A gas spring helps a robot's shoulder carry its arm, and one of these parts joins each of its ends to a pin, about which it swings by up to 14° at one end of the spring and 67° at the other. It holds a roller bearing 68 mm outside and 38 wide; 88 mm from the pin's centre it meets the spring's flat shoulder, from which an M24 x 2 stud reaches 26 mm into it. The room round the pin has a radius of 50 mm and a width of 60, with edges coved to R15; the spring only ever pushes, with up to 46 kN, many times an hour, and 600 parts are needed a year.

The room round the pin sets the head. With a radius of 44 mm and a thickness of 38.1 it clears the coved edges by 5 mm, and leaves a 10 mm ring round the bearing. That is enough because the load only pushes: it goes from the shank straight into the near side of the bearing, at 46,000 / (68 × 38.1) = 18 MPa, and the far side merely holds the bearing.

The shank is 50 mm wide. Round the thread it still has 1,450 mm², so it carries 32 MPa. Radii of 20 mm lead it into the head.

The thread is 30 mm deep for the 26 mm stud, and its drill ends 11 mm short of the bearing's bore. That bore is 0.03 mm under size, so the outer ring can't creep as the eye swings.

The outline is flat, so it is flame-cut from 42CrMo4 plate, then bored, faced at its end and tapped. The plate is preheated to some 250 °C and the blanks cool slowly, since this steel's edges harden and crack when it is cut cold. A forging die wouldn't pay at 600 a year.

The part in build123d (millimetres):

```python
"""Balancer eye."""

import math
from typing import NamedTuple
from build123d import *

X, Y, Z = Vector(1, 0, 0), Vector(0, 1, 0), Vector(0, 0, 1)
LEAD = 0.8  # lead-in chamfer
TIGHTER = 0.03
PITCH = {3: 0.5, 4: 0.7, 5: 0.8, 6: 1, 8: 1.25, 10: 1.5, 12: 1.75, 16: 2, 20: 2.5, 24: 2}
TAP_DRILL = {3: 2.5, 4: 3.3, 5: 4.2, 6: 5, 8: 6.8, 10: 8.5, 12: 10.2, 16: 14, 20: 17.5, 24: 22}
CLEARANCE = {3: 3.4, 4: 4.5, 5: 5.5, 6: 6.6, 8: 9, 10: 11, 12: 13.5, 16: 17.5}
COUNTERSINK = {6: 13.5, 10: 22.5}
EYE_R, EYE_W, EYE_LENGTH, EYE_SHANK, EYE_THREAD, STUD = 44, 38.1, 88, 50, 24, 26
PIVOT = (40, 68, 38)  # SL04 5008 PP, which also holds the eye sideways


def rounded_corners(points):
    """For each corner (x, y, radius) of a closed outline: where its arc or chamfer starts, the arc's middle, and its end."""
    spots = [Vector(*p[:2]) for p in points]
    for k, point in enumerate(points):
        here, radius = spots[k], point[2] if len(point) > 2 else 0
        back, on = (spots[k - 1] - here).normalized(), (spots[(k + 1) % len(spots)] - here).normalized()
        half = math.radians(back.get_angle(on)) / 2
        reach = radius / math.tan(half) if radius > 0 else -radius
        yield here + back * reach, here + (back + on).normalized() * (radius / math.sin(half) - radius) if radius > 0 else None, here + on * reach


def outline(points, plane=Plane.XY):
    """The face inside the points (x, y) or (x, y, corner radius), on the plane."""
    corners, edges = list(rounded_corners(points)), []
    for (start, middle, end), following in zip(corners, corners[1:] + corners[:1]):
        if middle is not None:
            edges.append(Edge.make_three_point_arc(start, middle, end))
        elif start != end:
            edges.append(Edge.make_line(start, end))
        if (following[0] - end).length > 1e-6:
            edges.append(Edge.make_line(end, following[0]))
    face = Face(Wire(edges))
    return plane * (face if face.normal_at().Z > 0 else -face)


def turned(points, plane=Plane.XY):
    """The profile (radius, height, corner radius) revolved about the plane's z."""
    return plane * Solid.revolve(outline(points, Plane.XZ), 360, Axis.Z)


def bore(plane, *steps, lead=LEAD):
    """What a stepped bore takes away under the plane: steps of (diameter, depth), and a lead-in at the mouth."""
    mouth = steps[0][0] / 2
    points, top = [(0, 0), (mouth + lead, 0)] if lead else [(0, 0)], -lead
    for diameter, depth in steps:
        points += [(diameter / 2, top), (diameter / 2, -depth)]
        top = -depth
    return turned(points + [(0, top)], plane)


class Holes(NamedTuple):
    """Like holes in one face, whose z points out of the metal. A tapped hole's depth is its thread's."""
    face: Plane
    points: list
    size: float
    depth: float
    kind: str = "through"  # or blind, reamed, tapped, tapped through, countersunk, counterbored
    beyond: float = 0  # how far a tap drill goes on past the thread, if not three pitches
    fine: float = 0  # the pitch, if it isn't the one in PITCH, which is coarse but for M24 x 2

    @property
    def pitch(self):
        return self.fine or PITCH[self.size]

    @property
    def core(self):
        return self.size - self.fine if self.fine else TAP_DRILL[self.size]

    def seen_from(self, frame):
        frame = frame if isinstance(frame, Plane) else Plane(frame, X, Z)
        return self._replace(face=Plane(frame.location.inverse() * self.face.location))

    def places(self):
        return [self.face.location * Pos(*point) for point in self.points]

    def steps(self):
        """The hole's wall as (radius, height) from the mouth down."""
        r, bottom = self.size / 2, -self.depth
        if self.kind == "tapped":
            core, floor = self.core / 2, bottom - (self.beyond or 3 * self.pitch)
            return [(r, 0), (r, bottom), (core, bottom), (core, floor), (0, floor - 0.6 * core)]
        if self.kind == "countersunk":
            rim, r = COUNTERSINK[self.size] / 2, CLEARANCE[self.size] / 2
            return [(rim, 0), (r, r - rim), (r, bottom), (0, bottom)]
        return [(r, 0), (r, bottom), (0, bottom - 0.6 * r * (self.kind in ("blind", "reamed")))]

    def cutters(self):
        cutter = turned([(0, 0), *self.steps()])
        return [cutter.moved(place) for place in self.places()]

    def threads(self):
        return [{"male": False, "d": self.size, "pitch": self.pitch, "from": list(place.position), "to": list((place * Pos(0, 0, -self.depth)).position)}
                for place in self.places() if self.kind.startswith("tapped")]


def drill(*patterns):
    """Cuts the holes from the part that is being built."""
    add([cutter for holes in patterns for cutter in holes.cutters()], mode=Mode.SUBTRACT)


EYE_HOLE = Holes(Plane((EYE_LENGTH, 0, 0), Y, X), [(0, 0)], EYE_THREAD, STUD + 4, "tapped")


def eye_outline(length=EYE_LENGTH):
    with BuildSketch() as eye:
        Circle(EYE_R)
        Rectangle(length, EYE_SHANK, align=(Align.MIN, Align.CENTER))
        fillet(eye.vertices().group_by(Axis.X)[-2], 20)
    return eye.sketch


with BuildPart() as eye:
    extrude(eye_outline(), EYE_W / 2, both=True)
    add(bore(Plane.XY.offset(EYE_W / 2), (PIVOT[1] - TIGHTER, EYE_W)), mode=Mode.SUBTRACT)
    drill(EYE_HOLE)

result = eye.part
```
